This disc turns the 508 mm floor pad of a scrubber, 22 mm thick, with 30 N·m at 180 rpm under a load of 210 N, and brings the cleaning water to it. Heights count from the pad's upper face: the flat underside of the drive plate, 200 mm across, lies at 33 mm and grips three headed studs with M6 threads, which stand on this part at 72 mm radius; a clip ring that holds the pad from below needs an 80 mm opening with a ledge from 11 to 14 mm, and draws the pad's middle up to the ledge. Water drops from above at 107 mm radius and must reach the pad without being flung off, the disc must stay within the pad's edge, and 2,000 are needed a year.

I mould it in polypropylene, which stands the cleaner; at this volume one injection tool gives disc, ribs, dam and spikes in a single shot.

The web is 4 mm thick and 483 mm across, so 12.5 mm of soft pad stand out all round. Its middle rises as a cone to the drive plate's level, with 6.6 mm holes for the stud screws, and a short tube leads down to the clip's ledge. The room under the cone takes the pad's raised middle. Twelve ribs and a 16 mm rim stiffen the web.

Water lands in a gutter between the cone's foot and a dam at 118 mm radius, 24 mm high. Spin throws it against the dam, and it drains through twelve 10 mm holes at the dam's foot, midway between the ribs.

120 spikes, 3 mm long, drive the pad. At their mean radius of 180 mm each carries about 1.4 N.

The model, in FreeCAD:

```python
"""Pad driver. Water falls inside the dam, is flung against it and runs through the holes at its foot to the pad, which the spikes drive.
Here z counts from the floor, 22 mm below the pad's upper face"""

import math
import FreeCAD as App
import Part
from FreeCAD import Vector

PAD_T = 22
DRIVER_D = 483
DRIVER_Z = 55
STUD_R = 72
DAM_R = 118
RIM_H = 16
PAD_DISH = 11

ORIGIN = Vector(0, 0, 0)
Z_AXIS = Vector(0, 0, 1)


def polygon(points):
    """A flat face with these corners."""
    return Part.Face(Part.makePolygon(points + points[:1]))


def polar(shape, count, start=0):
    """Copies of a shape, evenly spaced about z."""
    return [shape.rotated(ORIGIN, Z_AXIS, start + k * 360 / count) for k in range(count)]


def turned(*corners):
    """A profile of (r, z) turned about z."""
    return polygon([Vector(x, 0, y) for x, y in corners]).revolve(ORIGIN, Z_AXIS, 360)


def cones(d, count, bottom, r1, r2, height, start=0):
    """A circle of upright cones."""
    return polar(Part.makeCone(r1, r2, height, Vector(d / 2, 0, bottom)), count, start)


def ribs(count, inner, outer, foot, top, root=2.4):
    """Radial ribs with draft; inner: their ends at the foot and the top; top: their height at the inner and the outer end."""
    high = max(top)
    tip = root / 2 - (high - foot) * math.tan(math.radians(0.6))
    side = [(inner[0], foot), (outer, foot), (outer, top[1]), (inner[1], top[0])]
    section = [(-root / 2, foot), (root / 2, foot), (tip, high), (-tip, high)]
    rib = polygon([Vector(0, y, h) for y, h in section]).extrude(Vector(outer + 1, 0, 0))
    rib = rib.common(polygon([Vector(x, -root, h) for x, h in side]).extrude(Vector(0, 2 * root, 0)))
    return polar(rib.Solids[0], count)


r, z, seat = DRIVER_D / 2, PAD_T, PAD_T + PAD_DISH

body = turned(
    (40, seat), (43.8, seat), (44.2, DRIVER_Z - 4), (90, DRIVER_Z - 4), (97, z), (r, z), (r - 0.3, z + RIM_H),
    (r - 3.7, z + RIM_H), (r - 4, z + 4), (100, z + 4), (93, DRIVER_Z), (41.3, DRIVER_Z), (41, seat + 3), (40, seat + 3),
)
body = body.multiFuse(ribs(12, (98, 92), r - 2, z + 3, (z + 31, z + RIM_H - 1), 2.8))
body = body.fuse(turned((DAM_R, z + 3), (DAM_R + 3, z + 3), (DAM_R + 2.7, z + 28), (DAM_R + 0.3, z + 28)))

for d in range(260, 461, 50):
    body = body.multiFuse(cones(d, 24, z - 3, 0.8, 2, 3, d / 10))

body = body.cut(cones(2 * DAM_R - 11, 12, z, 5, 5.2, 4, 15))

studs = polar(Part.makeCylinder(3.3, 4, Vector(STUD_R, 0, DRIVER_Z - 4)), 3)
result = body.cut(studs)
Part.show(result)
```
